The longest part of a barn robot's lid covers the electrics. It is 810 mm long, and we build 300 a year. The lid's other lengths will copy its section.

Datum: the rear joint, on the centre line, at the height of the rubber-edged skirts on which the lid rests. The skirts' outer faces are 706 mm apart, and their metal edge is 10 mm lower. Behind, the lid slopes down at 10.8°; in front, at 27.6°. Both neighbours are welded on.

A safety switch ends 12 mm up, at x 582, y 198. It reads a magnet 5 mm thick, glued under the lid, from less than 10 mm away. Two 400 N gas springs push on lugs welded underneath, at x 360, y ±340. Nothing may stand higher than 27 mm. Water must run off and stay outside the skirts, and cows will lean on it.

A flat sheet this size would drum and hold water, so folds do the work. The piece is 2 mm 304, laser-cut and folded four times, which needs no mould and no paint.

The middle is a flat 500 mm wide, 27 mm above the datum, which is all the height allowed. A shoulder 110 mm wide falls away on each side, sheds water and stiffens the sheet. The flat's underside is at 25 mm, so the magnet hangs 8 mm above the switch.

At the edges, rims turn down 48 mm. The lid is 720 mm wide outside, which leaves 5 mm between each rim and the skirt, and the rim laps the skirt's metal edge by 38 mm. The rims also stiffen the long edges near the gas springs' lugs.

Each end is cut at half the angle to its neighbour, 5.4° behind and 13.8° in front. The inner edges touch, and the outside opens in a V for the weld.

The part in build123d (millimetres):

```python
"""Lid top."""

import math
from build123d import *

BODY_HALF = 360
LID_EDGE = [(0, 550), (120, 573), (930, 573), (1125, 471), (1260, 307)]  # x, z of the shoulders' outer edge
SHOULDER, CROWN, RIM = 110, 27, 48
SKIN, LID_BEND = 2, 4


def heading(a, b):
    return math.degrees(math.atan2(b[1] - a[1], b[0] - a[0]))


def outline(*points):
    """A face through the points; a third number rounds that corner."""
    face = Face(Wire.make_polygon([p[:2] for p in points]))
    face = face if face.normal_at().Z > 0 else -face
    for u, v, radius in (p for p in points if len(p) == 3):
        face = face.fillet_2d(radius, [face.vertices().sort_by_distance((u, v, 0))[0]])
    return face


def beside(points, gap):
    """The open polyline moved to its left."""
    ways = [(Vector(b) - Vector(a)).normalized() for a, b in zip(points, points[1:])]
    lefts = [Vector(-w.Y, w.X) for w in (ways[0], *ways, ways[-1])]
    moved = [Vector(p) + (m + n) * (gap / (1 + m.dot(n))) for p, m, n in zip(points, lefts, lefts[1:])]
    return [(p.X, p.Y) for p in moved]


def lid_lining(stretch=1):
    """The corners of the lid's inner face, in a section through it."""
    half = [(-BODY_HALF, -RIM), (-BODY_HALF, 0), (SHOULDER - BODY_HALF, CROWN)]
    return [(y, z * stretch) for y, z in beside([*((-y, z) for y, z in half), *reversed(half)], SKIN)]


k = 1

length = math.dist(*LID_EDGE[k:k + 2])
slopes = [heading(a, b) for a, b in zip(LID_EDGE, LID_EDGE[1:])]
high, low = CROWN + 5, -RIM - 5
side = [(z * math.tan(math.radians((slopes[k] - slopes[k - 1]) / 2 if k else slopes[0])), z) for z in (low, high)]
if k < len(slopes) - 1:
    side += [(length + z * math.tan(math.radians((slopes[k] - slopes[k + 1]) / 2)), z) for z in (high, low)]
else:
    side += [(length, high), (length, -8), (length - (low + 8) / math.tan(math.radians(slopes[k])), low)]
first, *bends, last = lid_lining()
section = outline(first, *((*p, LID_BEND) for p in bends), last).edges().sort_by(Axis.Y)[1:]
lining = [Face.extrude(Plane.YZ.offset(-RIM) * edge, (length + 2 * RIM, 0, 0)) for edge in section]
mitres = extrude(Plane.XZ * outline(*side), amount=BODY_HALF + 1, both=True, mode=Mode.PRIVATE)
inside = Shell([face for whole in lining for face in (whole & mitres).faces()])
with BuildPart() as facet:
    add(Solid.thicken(inside, SKIN * inside.faces().sort_by(Axis.Z)[-1].normal_at().Z))

result = facet.part
```
